Refrigerant at up to 18 bar must cool a centrifuge's steel bowl through a pipe that is soldered to the copper band round it. From the rotor's axis, heights above the bench, the band has 243.6 mm outer radius from 137 to 296 mm and a seam at 10° that must stay free to spring open; the pipe starts in a 10 mm socket at (315, 76, 225) and ends in one at (372, −76, 225), both facing up, the second on a compressor that sways on rubber feet. A guard ring of 266 mm inner radius surrounds the bowl, which is lowered in with the pipe on it, and lets the pipe through only above 271 mm, over 8° at ±16.5°. 3,000 are needed a year.

The pipe is copper, 10 mm across with a 1 mm wall: it conducts well, bends cold, and can be soldered to the band and brazed into the sockets. At 18 bar the wall carries 1.8 × 10 / (2 × 1) = 9 MPa.

A plain spiral would cross the seam and lock the band shut. This pipe runs to and fro instead, in three rows at 166, 226 and 286 mm, turning back in hairpins on either side of the seam. Band and pipe can then spring open together and close onto the bowl. About 4.1 m of pipe lies on the band.

Both ends leave at 286 mm, through the ring's openings. These are open at the top, so the whole unit drops in from above.

Before the compressor the pipe makes a loop 60 mm wide and 156 mm deep. It flexes as the compressor sways, which spares the brazed joint. The tightest bends have a 20 mm radius, two diameters, so the tube doesn't flatten.

The model, in CadQuery:

```python
"""Evaporator."""

from math import cos, radians, sin, tan
import cadquery as cq

Z = cq.Vector(0, 0, 1)
BOWL_R = 242
BOWL_T = 1
COIL_D = 10
COIL_PITCH = 60
COIL_TOP = 286
TAIL_Y = 76
BEND_R = 20
BAND_R = BOWL_R + BOWL_T + 0.1
BAND_T = 0.5
COIL_R = BAND_R + BAND_T + COIL_D / 2
SUCTION = (372, -TAIL_Y, 225)
COIL_IN = (315, TAIL_Y, 225)
COIL_FOOT, LOOP_Z, LOOP_W = COIL_TOP - 2 * COIL_PITCH, 130, 60  # deep loops let the compressor sway
SUCTION_LOOP = [
    (SUCTION[0] + x, SUCTION[1] + y, z)
    for x, way in ((-LOOP_W, 1), (0, -1))
    for y, z in ((0, COIL_TOP), (LOOP_W, COIL_TOP), (LOOP_W, LOOP_Z))[::way]
]


def bent(points):
    """Edges of a polyline with its corners rounded to BEND_R."""
    points = [cq.Vector(p) for p in points]
    edges, start = [], points[0]
    for corner, after in zip(points[1:], points[2:]):
        way_in = (corner - start).normalized()
        way_out = (after - corner).normalized()
        setback = BEND_R * tan(way_in.getAngle(way_out) / 2)
        a, b = corner - way_in * setback, corner + way_out * setback
        edges += [cq.Edge.makeLine(start, a), cq.Edge.makeTangentArc(a, way_in, b)]
        start = b
    return [*edges, cq.Edge.makeLine(start, points[-1])]


def on_coil(angle, z):
    return cq.Vector(COIL_R * cos(radians(angle)), COIL_R * sin(radians(angle)), z)


COIL_START, COIL_TURNS = 26, (354, 38)  # angles of the first bend and of the two hairpins
TAIL_X = (COIL_R - TAIL_Y * sin(radians(COIL_START))) / cos(radians(COIL_START))
COIL_FEED = [COIL_IN, (COIL_IN[0], TAIL_Y, COIL_TOP), (TAIL_X, TAIL_Y, COIL_TOP)]
COIL_RETURN = [(TAIL_X, -TAIL_Y, COIL_TOP), *SUCTION_LOOP, SUCTION]


def coil_path():
    """Down beside the bowl, three times to and fro round it, and through a loop to the compressor."""
    ends = [COIL_START, *COIL_TURNS, 360 - COIL_START]
    edges = bent([*COIL_FEED, (TAIL_X, TAIL_Y, COIL_FOOT), on_coil(COIL_START, COIL_FOOT)])
    for k, (a, b) in enumerate(zip(ends, ends[1:])):
        z = COIL_FOOT + k * COIL_PITCH
        for half in (0, 2):
            arc = cq.Edge.makeThreePointArc(*(on_coil(a + (b - a) * (half + n) / 4, z) for n in range(3)))
            edges.append(arc)
        if b in COIL_TURNS:
            end, way = on_coil(b, z), arc.tangentAt(1)
            tip = end + way * BEND_R
            rise = Z * COIL_PITCH
            edges += [
                cq.Edge.makeLine(end, tip),
                cq.Edge.makeTangentArc(tip, way, tip + rise),
                cq.Edge.makeLine(tip + rise, end + rise),
            ]
    edges += bent([on_coil(-COIL_START, COIL_TOP), *COIL_RETURN])
    return cq.Wire.assembleEdges(edges)


path = coil_path()
d = COIL_D
wall = 1

pipe = (
    cq.Workplane("XY", origin=COIL_IN)
    .circle(d / 2)
    .circle(d / 2 - wall)
    .sweep(cq.Workplane(obj=path))
)

result = pipe
```
